A survey boat's sounder pole swings on a pivot at the stern and is pulled back by springs. This part joins pole and pivot, and has to damp the return.

Datum: the pivot's axis.
- Pivot: an M8 bolt between two flat steel plates, 32 mm apart, which disc springs press inwards with 150 N.
- Pole: a steel tube of 25 mm, whose axis crosses the bolt's at right angles. It has a 10 mm hole there, so the tube itself doesn't touch the bolt.
- Friction wanted: about 1 N m, steady over the years.
- Pull on the pivot: up to 192 N.
- The nearest frame tube is 38 mm from the axis.
- Water, grit and sun, with no greasing.
- Ten a year.

This is bearing and brake in one, so I turn it from black acetal, which runs on wet steel without grease and hardly swells. It has to be the black, coloured with carbon black: natural acetal chalks and cracks in the sun.

The friction sets the diameter. At 44 mm, with a 26 mm recess 0.5 mm deep in each face, only the rims rub, at a mean radius of about 17 mm. Two faces x 0.2 x 150 N x 17 mm gives 1 N m. Full faces would rub nearer the bolt as they wear, and the damping would drift.

The pole goes through a cross bore of 24.9 mm, a press fit on 25. That leaves some 3 mm of acetal on each side to run on the bolt, in an 8.1 mm bore. The 192 N makes about 4 MPa there, which acetal bears easily at a few swings a day. The edges have 0.5 mm chamfers so that they don't scrape on the plates.

The model, in OpenSCAD:

```openscad
// Pole head.

$fn = 96;

PORT = -1;
STARBOARD = 1;
SIDES = [PORT, STARBOARD];
POLE_D = 25;
PIVOT_BORE = 8.1;
HEAD_D = 44;
HEAD_W = 32;
HEAD_RELIEF = [26, 0.5];  // diameter, depth
HEAD_PRESS = 0.1;
HEAD_EDGE = 0.5;
eps = 0.01;

module head() {
    difference() {
        // disc with chamfered rims
        hull() {
            cylinder(d = HEAD_D, h = HEAD_W - 2 * HEAD_EDGE, center = true);
            cylinder(d = HEAD_D - 2 * HEAD_EDGE, h = HEAD_W, center = true);
        }

        // relief in each face
        for (s = SIDES)
            translate([0, 0, s * HEAD_W / 2])
                cylinder(d = HEAD_RELIEF[0], h = 2 * HEAD_RELIEF[1], center = true);

        // pivot bore
        cylinder(d = PIVOT_BORE, h = HEAD_W + 2 * eps, center = true);

        // pole socket, right through
        rotate([0, 90, 0])
            cylinder(d = POLE_D - HEAD_PRESS, h = HEAD_D + 2 * eps, center = true);
    }
}

head();
```
